Two small dosing valves ride on the moving platform of a fast robot arm. Give them a cover against splashes, soil and knocks from plants.

The platform is a flat plate. Take its centre and top face as datum.
- The valves stand 13 mm either side of the centre on one line. Each is 20 mm across up to 56 mm high, tapers to 10 mm, and ends in a 10 mm hose tail that reaches 78 mm. The tails must stay outside for the hoses.
- One 4 mm cable also leaves upwards.
- The plate has two 4.5 mm holes, 25 mm either side of the centre, square to the valves' line. They are reached from below.
- Bars along the platform's edges leave 45 mm of radius free.

The arm's whole payload is only 300 g, so keep the cover below 50 g. 24 a year.

For 24 covers a year a mould makes no sense, so this is sintered in PA12. That process also allows the bosses and the thin wall in one piece.

The shape is a cup open at the bottom, where the platform closes it. It is 66 mm across and 66 mm high, with 2 mm walls, and weighs about 35 g. It stays 12 mm clear of the bars. Inside there are 6 mm above the valves' tapers.

Two 12 mm holes in the top let the hose tails through with 1 mm to spare all round, so the cover never pulls on a valve. A 7 mm hole, 20 mm off centre, passes the cable. The top edge is rounded by 6 mm so that leaves slide off. Water can still run in through the gaps round the tails and the cable, and with a plain rim it would stand round the valves, because the platform closes the bottom and valves and screws fill its holes. So the bottom rim has two notches, 5 mm wide and 3 mm high, midway between the bosses. They reach down to the plate, and the water runs out over it.

Two bosses of 13 mm grow into the wall above the plate's holes. Their 5 mm bores take M4 threaded inserts, because screws cut straight into nylon would wear out with repeated servicing.

The model, in build123d:

```python
"""Spray head."""

from build123d import *

SIDES = (-1, 1)
STANDING = (Align.CENTER, Align.CENTER, Align.MIN)
VALVE_X = 13
POD_D = 66
POD_H = 66
POD_WALL = 2
POD_SCREW_X = 25
POD_CABLE_X = 20
DRAIN_W, DRAIN_H = 5, 3  # notches in the bottom rim


def rod(diameter, z0, z1, mode=Mode.ADD, at=((0, 0),), plane=Plane.XY):
    with Locations(*[plane.location * Pos(x, y, z0) for x, y in at]):
        Cylinder(diameter / 2, z1 - z0, align=STANDING, mode=mode)


VALVES, POD_SCREWS = [(0, s * VALVE_X) for s in SIDES], [(s * POD_SCREW_X, 0) for s in SIDES]

with BuildPart() as pod:
    rod(POD_D, 0, POD_H)
    fillet(pod.edges().sort_by(Axis.Z)[-1], 6)
    offset(amount=-POD_WALL, openings=pod.faces().sort_by(Axis.Z)[0])
    rod(13, 0, 10, at=POD_SCREWS)
    rod(5, 0, 10, Mode.SUBTRACT, POD_SCREWS)  # M4 inserts
    rod(12, POD_H - POD_WALL, POD_H, Mode.SUBTRACT, VALVES)
    rod(7, POD_H - POD_WALL, POD_H, Mode.SUBTRACT, [(POD_CABLE_X, 0)])
    Box(DRAIN_W, POD_D + 2, DRAIN_H, align=STANDING, mode=Mode.SUBTRACT)  # cuts both drain notches, midway between the bosses

result = pod.part
```
